A servo motor's encoder needs a lid that keeps out hose water and holds its lead. Take the lid's rim as datum, y up. It closes on a spigot for a 67 mm bore, 3.5 mm long with a 1 mm O-ring, and M3 screws enter threads at (−13.8, 35.2) and the point opposite. The body it continues is 78.7 mm across here, with open screw channels at its corners. Inside, a 54 mm circuit board ends 5.6 mm behind the rim, and its wiring reaches 12.5 mm. The 6 mm lead leaves upward, 8 mm behind the rim, in a rubber boot whose 9.6 mm neck grips 6.6 mm of wall below a seat 39.2 mm above the axis. Under the boot lies a crimped flange, 8.6 mm along the motor, 13 mm across, from 28.1 to 31.1 mm above the axis; it must not turn. There is room for 40 mm behind the rim. Yearly need: 20,000.

The lid has to be stiff at its seal and take knocks, so I die cast it in A380 and machine only the rim, the 67 mm bore and the holes. The end wall is 2.5 mm thick. The thick corners are cored from the rim, to avoid shrinkage holes.

It is 15.5 mm deep, with a round crown to 17 mm, which clears the wiring. The screw heads are sunk in two steps, seated 10 mm behind the rim, and a wall follows each step inside so that the room stays closed. A 9 mm hole squeezes the boot's neck by 0.3 mm a side. Two ribs, 8 mm apart, start 0.1 mm behind the lead's flange: a twist on the lead brings the flange against one or the other. They are cast along the die's pull, so they need no slide. The body's channels run on through the corners.

The model, in CadQuery:

```python
"""Encoder cover."""

import math
import cadquery as cq

SIDE = 80
HALF = SIDE / 2
FRAME_END = 114  # where the bracket, the body that the lid continues, begins to taper; stations run along the motor, and the rim is at BRACKET_END
TIE_SEAT, BRACKET_END, COVER_SEAT, COVER_SHOULDER, BODY_END = 122, 150, 160, 165.5, 167
COVER_CROWN_D, COVER_STEP_SIDE = 66, -10
FLAT_PLAIN, FLAT_LOBE, FLAT_CHANNEL = 24, 25.8, 18  # how far a side runs from its middle
RELIEF_R, EDGE_R = 9, 1.8  # radii of the body's corner reliefs and of its edges
CHANNEL_FLOOR, CHANNEL_R = 30.5, 5
COVER_SCREW_AT = (-13.8, 35.2)
LEAD_IN = 0.5
STOCK = 0.5  # on the machined faces of castings
DRAFT, SHORT_DRAFT = 1, 1.5
BRACKET_L = BRACKET_END - FRAME_END
COVER_L = COVER_SHOULDER - BRACKET_END
CORNER_CORE_AT, CORNER_CORE_D = (19, 34.8), 4.8
COVER_BORE, REAR_SPIGOT_L, COVER_WALL = 67, 3.5, 2.5
M3_HOLE = 3.4
GROMMET_HOLE = 9
POCKET_PLAY = 0.1
BOOT_AT = 158
LEAD_CLIP, CLIP_RIB_SPAN, CLIP_RIB_T, CLIP_RIB_FOOT = (8.6, 13, 3), 8, 2, 27.5


def turned(point, degrees):
    """The point, turned about the axis; a third figure (a corner's radius) is kept."""
    c, s = math.cos(math.radians(degrees)), math.sin(math.radians(degrees))
    return (point[0] * c - point[1] * s, point[0] * s + point[1] * c, *point[2:])


def fourfold(*points):
    return [turned(p, 90 * k) for k in range(4) for p in points]


def lean(height, degrees):
    return height * math.tan(math.radians(degrees))


def directions(corners):
    """Each corner, with the directions of the sides that lead into and out of it."""
    points = [cq.Vector(*c[:2]) for c in corners]
    for a, b, c, corner in zip([points[-1], *points], points, [*points[1:], points[0]], corners):
        yield corner, (b - a).normalized(), (c - b).normalized()


def outline(corners, plane):
    """A closed wire on a workplane, through corners (x, y) or (x, y, radius)."""
    wire = None
    for corner, into, out in directions(corners):
        at = cq.Vector(*corner[:2])
        radius = corner[2] if len(corner) > 2 else 0
        half = into.getAngle(out) / 2
        start = at - into * (radius * math.tan(half))
        wire = wire.lineTo(start.x, start.y) if wire else plane.moveTo(start.x, start.y)
        if radius:
            middle = at + (out - into).normalized() * (radius / math.cos(half) - radius)
            end = at + out * (radius * math.tan(half))
            wire = wire.threePointArc((middle.x, middle.y), (end.x, end.y))
    return wire.close()


def inset(corners, gap):
    """The corners of an outline that runs anticlockwise, moved inward by gap."""
    moved = []
    for b, into, out in directions(corners):
        shift = cq.Vector(0, 0, 1).cross(into + out) * (gap / (1 + into.dot(out)))
        moved.append((b[0] + shift.x, b[1] + shift.y, *[r - gap if into.cross(out).z > 0 else r + gap for r in b[2:]]))
    return moved


def drafted(corners, z, height, degrees):
    """A solid that rises from z and leans in by its draft."""
    lower = outline(corners, cq.Workplane("XY", origin=(0, 0, z))).val()
    upper = outline(inset(corners, lean(height, degrees)), cq.Workplane("XY", origin=(0, 0, z + height))).val()
    return cq.Workplane(obj=cq.Solid.makeLoft([lower, upper], True))


def turning(corners):
    """Half a section (radius, z), revolved about z."""
    return outline(corners, cq.Workplane("XZ")).revolve(360, (0, 0), (0, 1))


FRAME_OUTLINE = fourfold((FLAT_PLAIN, HALF, EDGE_R), (-FLAT_LOBE, HALF, EDGE_R), (-FLAT_LOBE, FLAT_PLAIN, RELIEF_R))
COVER_SCREWS = fourfold(COVER_SCREW_AT)[::2]
CHANNEL = [(-FLAT_CHANNEL, CHANNEL_FLOOR, CHANNEL_R), (-FLAT_CHANNEL, HALF + 5), (-FLAT_LOBE - 5, HALF + 5), (-FLAT_LOBE - 5, CHANNEL_FLOOR)]


def channel_edges(body, z):
    """The long edges, with their middles near z, where the channels leave the sides and the reliefs."""
    marks = fourfold((-FLAT_CHANNEL, HALF, z), (-FLAT_LOBE, CHANNEL_FLOOR, z))
    return [body.edges(cq.selectors.NearestToPointSelector(mark)).val() for mark in marks]


COVER_STEP = [(COVER_STEP_SIDE, CHANNEL_FLOOR - 1, 4.5), (COVER_STEP_SIDE, HALF + 5), (-FLAT_LOBE - 8, HALF + 5), (-FLAT_LOBE - 8, CHANNEL_FLOOR - 1)]


def cover_step(grown, angle):
    """The step that sinks a screw's head, or the wall that lies under it."""
    return drafted([turned(p, angle) for p in inset(COVER_STEP, -grown)], COVER_SEAT - BRACKET_END - grown, COVER_L, -4)


def cover_recess(angle):
    return cover_step(0, angle).edges("<Z").fillet(0.6)


def cover_room():
    room, crown, ceiling = COVER_BORE / 2 - STOCK, COVER_CROWN_D / 2 - COVER_WALL, BODY_END - BRACKET_END - COVER_WALL
    hollow = turning([(0, -STOCK), (room + 0.15, -STOCK), (room - 0.5, COVER_L - COVER_WALL, 0.8), (crown + 0.5, COVER_L - COVER_WALL), (crown - 1, ceiling), (0, ceiling)])
    for angle in (0, 180):
        hollow = hollow.cut(cover_step(COVER_WALL, angle))
    # Two ribs lie behind the lead's clip, and keep it from turning
    for x in (-CLIP_RIB_SPAN / 2, CLIP_RIB_SPAN / 2):
        left, right = x - CLIP_RIB_T / 2, x + CLIP_RIB_T / 2
        rib = [(right, CLIP_RIB_FOOT, 0.8), (right, room + 1, 0.8), (left, room + 1, 0.8), (left, CLIP_RIB_FOOT, 0.8)]
        hollow = hollow.cut(drafted(rib, BOOT_AT - BRACKET_END + LEAD_CLIP[0] / 2 + POCKET_PLAY, COVER_WALL, -8))
    # The thick corners are cored from the rim
    cores = (
        cq.Workplane("XY", origin=(0, 0, -STOCK))
        .pushPoints(fourfold(CORNER_CORE_AT))
        .circle(CORNER_CORE_D / 2)
        .extrude(COVER_L - COVER_WALL, taper=3)
    )
    return hollow.union(cores)


def cover_casting():
    crown, top = COVER_CROWN_D / 2, BODY_END - BRACKET_END
    casting = drafted(inset(FRAME_OUTLINE, lean(BRACKET_L, DRAFT)), -STOCK, COVER_L + STOCK, SHORT_DRAFT)
    # The bracket's channels run on
    channel = inset(CHANNEL, -lean(BRACKET_END - TIE_SEAT, DRAFT))
    for k in range(4):
        casting = casting.cut(drafted([turned(p, 90 * k) for p in channel], -STOCK, COVER_L + 1, -SHORT_DRAFT))
    casting = casting.newObject(channel_edges(casting, COVER_L / 2)).fillet(1.2)
    casting = casting.union(turning([(0, COVER_L), (crown + 0.3, COVER_L), (crown, top, 1), (0, top)]))
    for angle in (0, 180):
        casting = casting.cut(cover_recess(angle))
    return casting.cut(cover_room())


r, recess = COVER_BORE / 2, REAR_SPIGOT_L + 0.5
# Turned: the rim and the bore that seals on the bracket's spigot
cover = cover_casting().intersect(
    turning([(0, recess), (r, recess), (r, LEAD_IN), (r + LEAD_IN, 0), (SIDE, 0), (SIDE, 2 * COVER_L), (0, 2 * COVER_L)])
)
screw_holes = cq.Workplane("XY", origin=(0, 0, -1)).pushPoints(COVER_SCREWS).circle(M3_HOLE / 2).extrude(2 * COVER_L)
grommet_hole = cq.Workplane("XZ", origin=(0, HALF, BOOT_AT - BRACKET_END)).circle(GROMMET_HOLE / 2).extrude(10)

result = cover.cut(screw_holes).cut(grommet_hole)
```
